Hollow shaft that carries the turning flange of a pneumatic rotary table. Heights are from the underside of its lower bearing.
- Lower bearing 8 x 16 x 5, at 0 to 5; it stays in the housing when the shaft is lifted out.
- Upper bearing 20 x 32 x 7, at 27 to 34; it comes out with the shaft.
- Two opposed racks centred at 12.5, module 0.6, 20 degrees, usable width 7 mm. Their reference lines lie 6.24 mm from the axis. They move 9.42 mm for 90 degrees, with 141 N each.
- The flange's hub enters the upper bearing down to 32. It is held by six M3 screws on a 12 mm circle and timed by a 2.5 mm pin at radius 7.6, midway between two of them. The screws must clamp the upper inner ring.
- The chamber is 16.6 mm across up to 24, then 28 mm.
- A 4 mm tube passes through.
- 600 a year.

The rack travel fixes a 12 mm pitch circle: 20 teeth of module 0.6, with a profile shift of 0.4 to suit the racks' distance. Contact stress is about 670 MPa, so the shaft is 42CrMo4, turned, hobbed and hardened. Both journals are then ground in one holding.

The lower journal slides in its bearing and the upper one is pressed, so the shaft lifts out with the upper bearing only. A cone below the 6 mm tooth face leads it in between the racks.

A 22 mm collar supports the upper inner ring. Its underside is coned for the hob: a 25 mm hob finishing the teeth clears the cone by 0.3 mm, but would cut into a flat collar. The hob runs out over an 8.5 mm neck.

The shaft's head ends 0.4 mm short of the flange's hub. The six screws therefore pull on the bearing ring, not on the hub. The bore is 5 mm.

CAD program (CadQuery, mm):

```python
"""Pinion."""

import math
import cadquery as cq

LEAD = 0.3  # lead-in of seats and journals
SMALL_LEAD = 0.2  # lead-in of small holes and pins
PIN_GRIP = 0.02
PIN_LEDGE = 0.19  # it is pressed down onto the ledge that the reamer leaves over the pilot hole
BORE_Z = 15.5
UPPER_BORE = 20
UPPER_W = 7
LOWER_BORE = 8
LOWER_W = 5
UPPER_Z, LOWER_Z = 30, 3  # the shoulders that the bearings stand on; like BORE_Z, from the housing's underside, 3 below the shaft's end
UPPER_JOURNAL_D = UPPER_BORE + 0.01  # m5, pressed
LOWER_JOURNAL_D = LOWER_BORE - 0.01
LOWER_FLOAT = 0.5  # between the lower bearing and the pinion's shoulder
HUB_GAP = 0.4  # hub to pinion, 0.08 at the least: the flange's screws clamp the upper inner ring on the collar
MODULE, TEETH = 0.6, 20
SHIFT, PRESSURE_ANGLE = 0.4, 20
BACKLASH = 0.05  # off rack and pinion each; it takes up 0.14 of centre distance, and the tolerances need 0.11
PITCH_R = MODULE * TEETH / 2
TIP_R, ROOT_R = PITCH_R + MODULE * (SHIFT + 1), PITCH_R + MODULE * (SHIFT - 1.25)
FACE_W, PASSAGE_D = 6, 5  # the passage takes tubes or wires up to the tooling
PINION_SHOULDER_D, NECK_D, NECK_R = 10.4, 8.5, 0.8
COLLAR_D, COLLAR_RIM, COLLAR_T, COLLAR_UNDER_D = 22, 0.8, 2, 18  # coned underneath
HUB_L = 2  # of the flange's hub in the upper bearing
PIN_D, PIN_L, PIN_PROUD = 2.5, 8, 3  # drive pin
PIN_R, PIN_ANGLE = 7.6, 180  # it is the timing mark, and stands in line with a tooth
TEETH_FROM, TEETH_TO = BORE_Z - FACE_W / 2 - LOWER_Z, BORE_Z + FACE_W / 2 - LOWER_Z
TEETH_LEAD = TIP_R - PINION_SHOULDER_D / 2  # under the face, a cone through the whole tooth leads in between the racks
LOWER_JOURNAL_L, COLLAR_TOP = LOWER_W + LOWER_FLOAT, UPPER_Z - LOWER_Z
PINION_L = COLLAR_TOP + UPPER_W - HUB_L - HUB_GAP
HUB_M, HUB_SCREWS, HUB_CIRCLE, HUB_START = 3, 6, 12, 30
SIDES = (-1, 1)


def polar(radius, angle):
    return radius * math.cos(math.radians(angle)), radius * math.sin(math.radians(angle))


def tooth_half_angle(radius):
    """Half the angle that an involute tooth of the pinion spans at this radius."""
    pressure = math.radians(PRESSURE_ANGLE)
    at_radius = math.acos(min(1, PITCH_R * math.cos(pressure) / radius))
    thickness = MODULE * (math.pi / 2 + 2 * SHIFT * math.tan(pressure)) - BACKLASH
    return math.degrees(thickness / (2 * PITCH_R) + math.tan(pressure) - pressure - math.tan(at_radius) + at_radius)


def pinion_profile(stock=0.0):
    """(radius, z) of the turned blank from its lower end up, with grinding stock on the journals."""
    low, high, collar = LOWER_JOURNAL_D / 2 + stock, UPPER_JOURNAL_D / 2 + stock, COLLAR_TOP - COLLAR_T
    return [(low - LEAD, 0), (low, LEAD), (low, LOWER_JOURNAL_L), (PINION_SHOULDER_D / 2, LOWER_JOURNAL_L),
            (PINION_SHOULDER_D / 2, TEETH_FROM - TEETH_LEAD), (TIP_R, TEETH_FROM), (TIP_R, TEETH_TO), (NECK_D / 2, TEETH_TO), (NECK_D / 2, collar),
            (COLLAR_UNDER_D / 2, collar), (COLLAR_D / 2, COLLAR_TOP - COLLAR_RIM), (COLLAR_D / 2, COLLAR_TOP),
            (high, COLLAR_TOP), (high, PINION_L - LEAD), (high - LEAD, PINION_L)]


base_r = PITCH_R * math.cos(math.radians(PRESSURE_ANGLE))
radii = [base_r + (TIP_R + 0.2 - base_r) * (k / 5) ** 1.5 for k in range(6)]
half_pitch = 180 / TEETH

pinion = (
    cq.Workplane("XZ")
    .polyline([(PASSAGE_D / 2, 0), *pinion_profile(), (PASSAGE_D / 2, PINION_L)])
    .close()
    .revolve(360, (0, 0, 0), (0, 1, 0))
    .edges("%CIRCLE")
    .filter(lambda e: abs(e.radius() - NECK_D / 2) < 0.01)
    .fillet(NECK_R)
)

# one gap between involute flanks, patterned round the blank
flanks = [[polar(r, side * (half_pitch - tooth_half_angle(r))) for r in radii] for side in SIDES]
floor = [polar(ROOT_R, side * (half_pitch - tooth_half_angle(base_r)) * 0.7) for side in SIDES]
gap = (
    cq.Workplane("XY", origin=(0, 0, TEETH_TO))
    .moveTo(*floor[0])
    .lineTo(*flanks[0][0])
    .spline(flanks[0][1:], includeCurrent=True)
    .lineTo(*flanks[1][-1])
    .spline(flanks[1][-2::-1], includeCurrent=True)
    .lineTo(*floor[1])
    .close()
    .extrude(-FACE_W - TEETH_LEAD)
)
for k in range(TEETH):
    pinion = pinion.cut(gap.rotate((0, 0, 0), (0, 0, 1), half_pitch + k * 360 / TEETH))

# threads and drive pin for the flange
pin_seat_d = PIN_D - PIN_GRIP
pinion = (
    pinion.faces(">Z")
    .workplane(origin=(0, 0, PINION_L))
    .polarArray(HUB_CIRCLE / 2, HUB_START, 360, HUB_SCREWS)
    .cskHole(HUB_M, HUB_M + 2 * SMALL_LEAD, 90, PINION_L - COLLAR_TOP + COLLAR_T + NECK_R)
    .pushPoints([polar(PIN_R, PIN_ANGLE)])
    .hole(pin_seat_d - 2 * PIN_LEDGE, PINION_L - COLLAR_TOP + COLLAR_T)
    .pushPoints([polar(PIN_R, PIN_ANGLE)])
    .cskHole(pin_seat_d, pin_seat_d + 2 * SMALL_LEAD, 90, PIN_L - PIN_PROUD)
)

result = pinion
```
